Pulses in a fuel pump's flow are softened by a flexible wall with petrol below and trapped air above. Design that wall; it is also the joint's only seal.
- It lies between a pump body and a cap, both with flat joint faces 64 mm across.
- Each has two rooms, together 53.8 mm across, parted by a wall 3 mm wide. The two sides must not leak into each other.
- The cap's four bosses, 7.8 mm across, pass through the joint and hold the faces 1.25 mm apart. They lie on a 54 mm circle, at 52, 134, 232 and 322 degrees from the wall. Round each, the rooms leave a land of joint face, 12.4 mm across on the body and 15 mm on the cap.
- The edge may stand out from the joint by up to 4 mm.
- Petrol at up to 36 kPa and 110 °C; 20,000 a year.

Flat nitrile rubber does both jobs: it stands petrol, bulges with each pulse, and seals where it is squeezed. It is 1.5 mm thick, so the fixed 1.25 mm gap squeezes it by 17 percent, round the rim, along the dividing wall and on the lands round the bosses alike.

The four holes are 8 mm, 0.1 mm clear of the bosses all round. On the body's lands, 2.2 mm of squeezed rubber keeps the petrol from each hole. The holes reach out to a radius of 31 mm. Cut flush with the 64 mm joint, the sheet would have only 1 mm of rubber outside each hole, too little to cut cleanly. At 68.5 mm across it has 3.25 mm there, and its edge shows 2.25 mm outside the joint.

With no moulded shape, the sheet is cut in one stroke on a steel-rule die. The uneven hole pattern lets it go on in one way only.

The part in OpenSCAD (millimetres):

```openscad
// Damper sheet.

$fn = 96;

sheet_t = 1.5;
cap_pcd = 54;
cap_turn = 52;
cap_key = 8;  // degrees by which the second boss is out of step, so the cap fits only with its dividing wall on the body's
cap_angles = [for (a = [0, 90 - cap_key, 180, 270]) cap_turn + a];
stop_hole = 8;
damper_d = 68.5;

linear_extrude(sheet_t)
    difference() {
        circle(d = damper_d, $fn = 256);
        for (a = cap_angles)
            rotate(a)
                translate([cap_pcd / 2, 0])
                    circle(d = stop_hole);
    }
```
